- Shows an industrial robot's type, serial number, mass and supply for the life of the machine.
- It goes on the side of a painted aluminium casting, on a face left as cast.
- Datum: midway between two tapped M3 holes, 30 mm apart on a level line.
- The milled face of a joint begins 22 mm above that line, with a moving arm in front of it; a flange of the casting begins 26 mm below it.
- Seen from the front, the cast face ends at the lower right in a slanting edge: 13.4 mm right of the datum at 12 mm below it, and 21 mm right at 5.6 mm below.
- Moulding-shop air: dust, oil, splashes, and wiping with solvent.
- It must not come off without a tool, and must stay legible when the paint round it is worn.
- 600 a year, each with its own number.

Solvent and wiping would take print and paint off sooner or later, so the plate is bare stainless steel 304, which can be marked in the metal itself. It is laser cut, tumbled to take the burr off the edges, and passivated.

It measures 42 × 24 mm, with 3 mm radii on three of its corners. From the line of the screws it reaches 12 mm up and down, well short of the joint above and the flange below. But with the same radius its lower right corner would stand 3.7 mm out over the slanting edge of the cast face, where it could catch a wiping cloth or a hand. So that corner has a chamfer of 10 mm × 45° instead, which keeps it 1.5 mm inside the edge and leaves 4 mm of metal beside the hole. Two 3.4 mm holes, 30 mm apart, match the threads. Between the screw heads a field of about 24 × 24 mm stays free for the data, which is tight and calls for small type.

The sheet is 2.28 mm thick. At that thickness the plate stays flat when it is screwed to an uneven cast face, where thin foil would follow the bumps. Screws hold it instead of glue, because oil creeps under an adhesive edge.

The part in OpenSCAD (millimetres):

```openscad
// Rating plate.

$fn = 96;

CLEARANCE = 3.4;  // ISO 273, medium, M3
SHEET = 2.28;
BLOCK_CORNER = 3;
RATING_PLATE_SIZE = [42, 24];
RATING_PLATE_CHAMFER = 10;  // at the lower right, where the cast face ends in a slanting edge
RATING_SCREWS = [-15, 15];
eps = 0.01;

// Clearance holes in the sketch of a blank.
module pierce() {
    for (x = RATING_SCREWS)
        translate([x, 0])
            circle(d = CLEARANCE);
}

module rating_plate_blank() {
    right = RATING_PLATE_SIZE[0] / 2;
    low = -RATING_PLATE_SIZE[1] / 2;
    difference() {
        offset(r = BLOCK_CORNER)
            square(RATING_PLATE_SIZE - 2 * [BLOCK_CORNER, BLOCK_CORNER], center = true);
        polygon([
            [right - RATING_PLATE_CHAMFER - eps, low - eps],
            [right + eps, low - eps],
            [right + eps, low + RATING_PLATE_CHAMFER + eps]
        ]);
        pierce();
    }
}

linear_extrude(SHEET)
    rating_plate_blank();
```
